- Two of these hang a drone's battery bay under its hub. Datum: midway between the two rails, at the height of their axes.
- Rails: tubes 12 mm outside, 77.5 mm to each side, running fore and aft. They must not slide.
- Hub board: underside 111 mm up, with 3.4 mm holes 56 mm to each side.
- A beam's arms lie under the board, 8 mm deep, from 66.5 to 76.5 mm to each side.
- Battery: up to 200 mm wide, from 15 to 95 mm up. It slides through fore and aft.
- Tray: underside 9 mm up, reaching 84 mm to each side.
- Plug and aerial holders fasten with M3 screws, 104.5 mm to each side, 66 and 78 mm up.
- Load: 50 N downwards, shared by the rails.
- 80 a year.

The battery passes through the middle, so the hanger is an arch around it: 202 mm clear between the legs and a soffit 96 mm up. The beam's arms limit it from above. I stop the crown at 102.5 mm, half a millimetre under them, and raise two tapered feet beside them to the board.

That leaves a crown 6.5 mm deep and legs 7 mm wide. Each rail pulls 27 mm inboard of its leg: 25 N × 27 mm = 0.68 N·m. Across a holder's screw hole the 8 mm thick leg sees about 11 MPa, which is little for 6061 aluminium.

The whole outline is flat, so it is milled from 8 mm plate, with 3.2 mm radii at its corners. The rail eyes are bored 12.1 mm, and a set screw from below stops each rail from sliding. The eyes' tops end at 8.5 mm, just under the tray. The feet are tapped M3, 10 mm deep, from above.

The part in OpenSCAD (millimetres):

```openscad
// Hanger. An arch under the power board with an eye for each rail; its origin lies midway between the rails.

$fn = 96;

M3 = 3;
BOARD_Z = 439;
PLATE_T = 2;
THREAD_DEPTH = 10;
BEAM_H = 8;
RAIL_D = 12;
RAIL_SPAN = 155;
RAIL_Z = 328;
HANGER_T = 8;
HANGER_SCREW_X = 56;
BAY_W = 202;
BAY_H = 81;
HANGER_LEG = 7;
TRAY_Z = RAIL_Z + 9;
BATTERY_PAD_T = 4;
HOLDER_X = (BAY_W + HANGER_LEG) / 2;
HOLDER_SCREWS_Z = [394, 406];

radius = 3.2;
eps = 0.1;

top = BOARD_Z - RAIL_Z;
soffit = TRAY_Z + PLATE_T + BATTERY_PAD_T + BAY_H - RAIL_Z;
inner = BAY_W / 2;
outer = BAY_W / 2 + HANGER_LEG;
eye = RAIL_SPAN / 2;
crown = top - BEAM_H - 0.5; // the crown passes under the gear beam's arms
half = [
    [inner, soffit], [inner, 14], [inner - 8, 8.5], [eye - 9, 8.5],
    [eye - 9, -11], [eye + 10, -11], [outer, 10], [outer, crown]
];

module arch() {
    offset(r = radius) offset(delta = -radius)
        polygon(concat(half, [for (i = [len(half) - 1 : -1 : 0]) [-half[i][0], half[i][1]]]));
}

// screw boss on the crown, its foot sunk into the arch
module boss() {
    h = top - crown;
    w = 18 / 2;
    tip = w - h / tan(65);
    polygon([[-w, -1], [w, -1], [w, 0], [tip, h], [-tip, h], [-w, 0]]);
}

module side() {
    difference() {
        // round the inner corners, including the feet of the bosses
        offset(r = -radius) offset(delta = radius) {
            arch();
            for (s = [1, -1])
                translate([s * HANGER_SCREW_X, crown]) boss();
        }
        for (s = [1, -1]) {
            translate([s * eye, 0]) circle(r = RAIL_D / 2 + 0.05);
            for (z = HOLDER_SCREWS_Z)
                translate([s * HOLDER_X, z - RAIL_Z]) circle(d = M3);
        }
    }
}

difference() {
    rotate([90, 0, 0])
        linear_extrude(height = HANGER_T, center = true) side();

    for (s = [1, -1]) {
        // clamp screw, from below into the eye
        translate([s * eye, 0, -12]) cylinder(d = M3, h = 8);
        translate([s * HANGER_SCREW_X, 0, top - THREAD_DEPTH])
            cylinder(d = M3, h = THREAD_DEPTH + eps);
    }
}
```
